Two motor leads leave a robot through an opening that is far larger than they are, because their plugs must pass it first. This part closes what is left.
- Opening: a slot with round ends, 78 × 20 mm, in a plastic wall 2 mm thick.
- Leads: two, 10 mm in diameter, at mid-height, 29 mm either side of the slot's centre, square to the wall.
- It goes in last, with both plugs already fitted to the leads, and comes out again whenever the motor is changed.
- It must stay in place without tools or glue, and protect the leads from the wall's edge.
- Surroundings: indoors, 5 to 40 °C, paper dust, traces of grease.
- 1,500 a year.

Since the plugs are already on, the leads cannot be threaded through. Each 10 mm bore therefore has a slit out to the nearer end of the part, which opens round the lead and springs back. The slit is a blade cut, which takes no rubber away, so its faces meet again. The middle is no larger than the opening, so nothing squeezes the slit: moulded 1 mm wide, it would leave a gap of 1 × 5 mm open to paper dust beside each lead. The program draws the cuts 0.02 mm wide, only so that they show.

The part has to stretch over an edge and live with grease, so it is compression moulded in NBR. Its middle is the slot's own shape, 78 × 20 mm and 2 mm thick. A lip on each face, 1.5 mm thick and 1.5 mm wider all round, makes the groove that grips the wall. Its hold, and the push it takes by hand, are to be tested.

The whole part is 5 mm thick, so the leads lie in rubber and never meet the plastic edge. The lips' outer edges are rounded by 1 mm. Slides in the mould form the groove and pins form the bores; the slits are cut afterwards.

CAD program (OpenSCAD, mm):

```openscad
// Grommet. z = 0 is the middle of the plastic wall, which belongs to the robot's motor cap.

$fn = 96;

SIDES = [-1, 1];
CABLE_D = 10;
CABLE_Y = 29;
WINDOW_H = 20;  // in the motor cap: both plugs pass through it, so the motor is changed with its leads whole
GROMMET_LIP = 1.5;
GROMMET_SLIT = 0.02;  // the slits are blade cuts, made after moulding: this width only lets them show
CAP_WALL = 2;
GROMMET_T = CAP_WALL + 2 * GROMMET_LIP;
LIP_FILLET = 1;
EPS = 0.01;

// The grommet's two bores, each slit to the end so that it opens round its lead.
module lead_ways() {
    for (s = SIDES)
        translate([0, s * CABLE_Y, 0])
            rotate([0, 0, 90 - s * 90]) {
                cylinder(d = CABLE_D, h = GROMMET_T + 2 * EPS, center = true);
                translate([-GROMMET_SLIT / 2, 0, -GROMMET_T / 2 - EPS])
                    cube([GROMMET_SLIT, WINDOW_H, GROMMET_T + 2 * EPS]);
            }
}

// One lip, on the wall's upper face, with its outer edge rounded.
module lip() {
    r = WINDOW_H / 2 + GROMMET_LIP;
    translate([0, 0, CAP_WALL / 2])
        hull()
            for (s = SIDES)
                translate([0, s * CABLE_Y, 0])
                    rotate_extrude()
                        polygon(concat(
                            [[0, 0], [r, 0]],
                            [for (a = [0 : 360 / $fn : 90])
                                [r - LIP_FILLET + LIP_FILLET * cos(a),
                                 GROMMET_LIP - LIP_FILLET + LIP_FILLET * sin(a)]],
                            [[0, GROMMET_LIP]]
                        ));
}

// The part that fills the window, running a little into both lips.
module core() {
    hull()
        for (s = SIDES)
            translate([0, s * CABLE_Y, 0])
                cylinder(d = WINDOW_H, h = CAP_WALL + 2 * EPS, center = true);
}

difference() {
    union() {
        lip();
        mirror([0, 0, 1]) lip();
        core();
    }
    lead_ways();
}
```
